A hose coupling has two levers, and each needs a removable lock that keeps it shut when it is snagged, which makes 100,000 locks a year. The lock passes through 2.5 mm holes in two lobes, whose outer faces are 21.5 mm apart with a gap of 13 mm between them; the lobes end 3.5 mm outward of the holes' axis, and in the gap the lever, 11 mm wide, presses across the lock with 400 N. It is fitted and pulled by a gloved hand, must not shake loose outdoors, and hangs on a ring of two 2.2 mm wires side by side when it is off duty.

Spread over the lever's width, 400 N bends a 2 mm wire to about 960 MPa. That asks for spring-hard wire, and stainless 301 needs no plating outdoors. The 2 mm wire has 0.5 mm of play in the holes.

The clip is one wire, bent in a single plane on a wire former. A straight leg of 50 mm goes through both lobes. The wire then turns back through a loop of 14 mm inside, which serves as a finger grip and hangs on the ring.

The return leg has two waists, 29 mm apart, with a flat belly between them. The belly passes about 2 mm outside the lobes, and the last waist closes onto the straight leg behind the far lobe, so the clip cannot slide out by itself. A flared lip lets it ride over the lobes on the way in. The straight leg is longer than the lip, so it finds the hole first.

CAD program (FreeCAD, mm):

```python
"""Safety clip."""

from math import cos, radians, sin
import FreeCAD as App
import Part
from FreeCAD import Vector

CLIP_WIRE = 2
CLIP_BENDS = [(50, 248, 8), (7, -97, 3), (6.5, 28, 4), (13.5, 56, 3), (2.8, -100, 3)]  # the belly spans both lobes
CLIP_LIP = 3


def polar(length, angle):
    return Vector(length * cos(radians(angle)), length * sin(radians(angle)), 0)


start = Vector(-CLIP_BENDS[0][0], 0, 0)
edges = []
point = start
heading = 0
for straight, angle, radius in CLIP_BENDS:
    bend = point + polar(straight, heading)
    edges.append(Part.LineSegment(point, bend).toShape())
    chord = 2 * radius * sin(radians(abs(angle) / 2))
    half_chord = 2 * radius * sin(radians(abs(angle) / 4))
    middle = bend + polar(half_chord, heading + angle / 4)
    point = bend + polar(chord, heading + angle / 2)
    edges.append(Part.Arc(bend, middle, point).toShape())
    heading += angle
edges.append(Part.LineSegment(point, point + polar(CLIP_LIP, heading)).toShape())
path = Part.Wire(edges)

profile = Part.Wire([Part.Circle(start, Vector(1, 0, 0), CLIP_WIRE / 2).toShape()])
clip = path.makePipeShell([profile], True, False)
end_edges = [e for f in clip.Faces if isinstance(f.Surface, Part.Plane) for e in f.Edges]
clip = clip.makeChamfer(0.3, end_edges)

result = clip
Part.show(result)
```
